A flag flies from a 6 mm glass-fibre whip on a boat's masthead. Please design the post that holds the whip upright on the platform.

The platform is 3.42 mm thick, with a 6.6 mm hole on the staff's axis for an M6 x 16 screw from below. A 2.4 GHz antenna stands close behind: its face is 14 mm from the axis and its top is 187 mm above the platform. The whip is gripped by an M16 x 1.5 cable gland with a 10 mm tail, and a spanner must be able to turn the gland.

In a gale the flag pulls with about 5 N, 707 mm above the platform. The whip should come out for transport. Sun and salt spray. Yearly quantity 120.

The antenna settles most of this. Metal so close to it would disturb its pattern, so the post is acetal. The bar must be a black, UV-stabilised grade, because plain acetal chalks and cracks in the sun. The gland can only be turned above the antenna, so the post is 188 mm high.

It is a plain length of 25.4 mm bar, which clears the antenna by 1.3 mm and needs no turning outside beyond chamfered ends.

- **Top:** an M16 x 1.5 thread, 12.5 mm deep, takes the gland's 10 mm tail with 4.7 mm of wall round it. Below it a 6.1 mm bore reaches 55 mm down, so that the post carries the whip's bending and the gland only grips it.
- **Foot:** an M6 thread 16 mm deep, of which the screw uses 12.6.

The flag's moment at the foot is 5 N x 0.707 m = 3.5 N m. Over the post's 12.7 mm radius the screw pulls with about 280 N, which that length of thread in acetal bears.

The model, in CadQuery:

```python
"""Staff post."""

import cadquery as cq

PITCH = {3: 0.5, 4: 0.7, 5: 0.8, 6: 1, 8: 1.25, 16: 1.5}  # M16 as on cable glands
BREAK = 0.5
SOCKET_D = 16
STAFF_POST_D = 25.4
STAFF_POST_H = 188
STAFF_BORE, STAFF_SEAT, GLAND_THREAD, POST_THREAD = 6.1, 55, 12.5, 16  # the plain whip stands deep in its post


def bore(d, depth):
    """A hole that goes down from the origin."""
    return cq.Workplane("XY").circle(d / 2).extrude(-depth)


def drilled(d, depth):
    """A blind hole that ends in the drill's point."""
    return (
        cq.Workplane("XZ")
        .polyline([(0, 0), (d / 2, 0), (d / 2, -depth), (0, -depth - 0.3 * d)])
        .close()
        .revolve(360, (0, 0, 0), (0, 1, 0))
    )


def tapped(d, depth):
    """A blind metric thread that goes down from the origin, with the tap drill's run-out."""
    return drilled(d - PITCH[d], depth + 3 * PITCH[d]).union(bore(d, depth))


post = (
    cq.Workplane("XY")
    .circle(STAFF_POST_D / 2)
    .extrude(STAFF_POST_H)
    .edges("%CIRCLE")
    .chamfer(BREAK)
    .cut(tapped(6, POST_THREAD).rotate((0, 0, 0), (1, 0, 0), 180))
    .cut(tapped(SOCKET_D, GLAND_THREAD).translate((0, 0, STAFF_POST_H)))
    .cut(drilled(STAFF_BORE, STAFF_SEAT).translate((0, 0, STAFF_POST_H)))
)

result = post
```
